- This part joins a brushed motor to a planetary reducer and closes the reducer's rear end.
- Measured from the motor face, towards the gears.
- Two motor frames must fit: 17.5 mm boss up to 4.7 mm high; two M4 holes 29 mm apart, or two M5 holes 30 mm apart. The motor's 8 mm long cap screws, with spring washers, go in from the gear side.
- A 13.3 mm pinion on the motor shaft passes through the middle.
- Ring gear: joint face at 13.5 mm, 45 mm across; its 40.96 mm spigot reaches down to 10 mm.
- A 33.9 mm flat washer must lie at 9.9 mm, with nothing standing above that height inside it.
- Four M3 screws on a 39 mm circle at 0° end at 5.2 mm. A 3 × 8 mm dowel at 202.5° on that circle stands up to 13.4 mm.
- Motor reaction: 0.9 N m. Low mass matters.
- Yearly need: 4,000.

The motor must sit on the gears' axis, so the 17.55 mm pilot and the 41 mm recess for the ring's spigot are bored in one chucking. The cap is turned from 6061-T6 bar, which keeps it light and needs no casting tool. All holes are then drilled from the inside.

The recess is 3.6 mm deep, so its floor, at 9.9 mm, carries the washer. The two pairs of motor holes lie at 45° and 135°, between the housing screws. Counterbores of 8 and 10 mm leave a 3.2 mm wall under the heads and sink them below the washer.

The M3 threads are blind, 6 mm deep, and take 4.7 mm of screw. About 1.9 mm of metal remains between the drill points and the motor face. The screws and the dowel reach 0.5 mm past the recess wall, so 4.2 mm scallops there make room for them and for the tools.

CAD program (CadQuery, mm):

```python
"""Rear cap. Origin in the motor face."""

import math
import cadquery as cq

BODY_D = 45
REAR_H = 13.5
RIM_CHAMFER = 0.4
SEAM_CHAMFER = 0.2
LEAD_IN = 0.3  # at the mouths of the recess and the dowel seat, and at the pilot's inner end
REAR_RECESS_D, REAR_RECESS_H = 41, 3.6  # H8 in the rear cap
SCALLOP_D = 4.2  # in the wall of the rear recess, at each screw and the dowel
SCREWS = 4
SCREW_CIRCLE = 39
SCREW_D, SCREW_PITCH = 3, 0.5
SCREW_THREAD_H, SCREW_DRILL_H = 6, 7.5  # below the floor of the rear recess
DOWEL_ANGLE = 22.5  # on the screws' circle, for the dowel at the reducer's front end; this cap's is opposite, at 202.5
DOWEL_SEAT_D, DOWEL_SEAT_H = 2.98, 5  # reamed
DOWEL_DRILL_D, DOWEL_DRILL_H = 2.8, 6
DRILL_POINT = 140
THREAD_CHAMFER = 0.1
MOTOR_BOSS_D = 17.5  # up to 4.7 high
PILOT_D = MOTOR_BOSS_D + 0.05  # E8
MOTOR_HOLES = [(29, 45, 4.5, 8), (30, 135, 5.5, 10)]  # spacing, angle, hole, counterbore
MOTOR_WALL = 3.2  # under the counterbores


def polar(radius, angle):
    return radius * math.cos(math.radians(angle)), radius * math.sin(math.radians(angle))


def circle_of(diameter, count, first=0):
    return [polar(diameter / 2, first + 360 * k / count) for k in range(count)]


SCREW_PLACES = circle_of(SCREW_CIRCLE, SCREWS)
REAR_DOWEL = polar(SCREW_CIRCLE / 2, DOWEL_ANGLE + 180)


def point_length(diameter):
    return diameter / 2 / math.tan(math.radians(DRILL_POINT / 2))


def blind_hole(diameter, depth, drill_d, drill_depth, mouth):
    """What a blind hole takes away below z = 0: the drill with its point, the tap or reamer, and the chamfer."""
    return (
        cq.Workplane("XZ")
        .polyline([
            (0, 0),
            (diameter / 2 + mouth, 0),
            (diameter / 2, -mouth),
            (diameter / 2, -depth),
            (drill_d / 2, -depth),
            (drill_d / 2, -drill_depth),
            (0, -drill_depth - point_length(drill_d)),
        ])
        .close()
        .revolve(360, (0, 0), (0, 1))
        .val()
    )


floor = REAR_H - REAR_RECESS_H
on_floor = cq.Workplane("XY", origin=(0, 0, floor))
inner, outer = cq.selectors.RadiusNthSelector(0), cq.selectors.RadiusNthSelector(-1)

cap = (
    cq.Workplane("XY")
    .circle(BODY_D / 2)
    .extrude(REAR_H)
    .faces(">Z")
    .workplane()
    .cboreHole(PILOT_D, REAR_RECESS_D, REAR_RECESS_H)  # centres the motor's boss on the ring's spigot
)
cap = cap.faces("<Z").edges().chamfer(RIM_CHAMFER)
cap = cap.faces(">Z").edges(outer).chamfer(SEAM_CHAMFER)
cap = cap.faces(">Z").edges(inner).chamfer(LEAD_IN)
cap = cap.faces("|Z").faces(">Z[-2]").edges(inner).chamfer(LEAD_IN)

for spacing, angle, hole_d, counterbore_d in MOTOR_HOLES:
    cap = (
        cap.copyWorkplane(on_floor)
        .pushPoints(circle_of(spacing, 2, angle))
        .cboreHole(hole_d, counterbore_d, floor - MOTOR_WALL)
    )

scallops = (
    cq.Workplane("XY", origin=(0, 0, floor))
    .pushPoints([*SCREW_PLACES, REAR_DOWEL])
    .circle(SCALLOP_D / 2)
    .extrude(REAR_RECESS_H)
)
cap = cap.cut(scallops)

thread = blind_hole(SCREW_D, SCREW_THREAD_H, SCREW_D - SCREW_PITCH, SCREW_DRILL_H, THREAD_CHAMFER)
for x, y in SCREW_PLACES:
    cap = cap.cut(cq.Workplane(obj=thread.translate(cq.Vector(x, y, floor))))

seat = blind_hole(DOWEL_SEAT_D, DOWEL_SEAT_H, DOWEL_DRILL_D, DOWEL_DRILL_H, LEAD_IN)
cap = cap.cut(cq.Workplane(obj=seat.translate(cq.Vector(*REAR_DOWEL, floor))))

result = cap
```
